The last minus pole of a toy's six-cell pack needs a contact that takes the current, up to 1.8 A, from a coil spring to a soldered lead.

Datum is the middle of the contact's lower edge, in mm. The cell's axis is 7.3 up. A spring 4.8 across is soldered there and pushes with 4.5 to 6.6 N against a wall behind the contact. The contact slides up between plastic ribs 13.7 apart, widening slightly downward, and must stay put while the bay is open.

The bay's roof starts at 14.7 up and is 2 thick; its rounded corner begins at 13.9. A slot through it, 2.4 wide, is centred 5.5 to one side of the axis. The lead is soldered above the roof.

One per toy, 100,000 a year, used indoors.

The coil does all the springing and a wall backs the plate, so this can be a flat blank with no bends. I stamp it from 0.2 mm spring strip, 301 stainless, nickel plated for solder.

It is 13.6 mm wide, an easy slide between the ribs, and 13.85 mm high, just under the roof's round. A barb of 0.3 mm on each edge bites the plastic and keeps the plate in when the bay is open.

A tag 2 mm wide rises from the top edge, 5.5 mm off the axis, through the slot. At 6.3 mm long it ends 3.4 mm above the roof, enough for a soldered joint well clear of the plastic. A 1 mm hole near its tip holds the stripped lead while it is soldered.

The part in CadQuery (millimetres):

```python
"""Minus contact."""

import cadquery as cq

RIB = 1.2
SEAM = 0.1
CELL_PITCH = 14.9
STRIP_T, STRIP_H, STRIP_BAR, FINGER_WINDOW = 0.2, 13.85, 2, 9
TAG_W = 2
TAG_L = 6.3
TAG_HOLE = 1
TAG_X, BARB = (FINGER_WINDOW + TAG_W) / 2, 0.3


def strip_half_width(cells):
    return cells * CELL_PITCH / 2 - RIB / 2 - SEAM / 2


def strip_edge(half):
    return [(half, 0), (half, STRIP_BAR), (half + BARB, STRIP_BAR + BARB), (half, 2 * STRIP_BAR), (half, STRIP_H)]


cells = 1

half = strip_half_width(cells)
edge = strip_edge(half)
strip = cq.Workplane("XY").polyline(edge + [(-x, y) for x, y in reversed(edge)]).close().extrude(STRIP_T)

tag = (
    cq.Workplane("XY")
    .center(TAG_X, STRIP_H + TAG_L / 2)
    .rect(TAG_W, TAG_L)
    .moveTo(0, TAG_L / 2 - TAG_W / 2)
    .circle(TAG_HOLE / 2)
    .extrude(STRIP_T)
)

result = strip.union(tag)
```
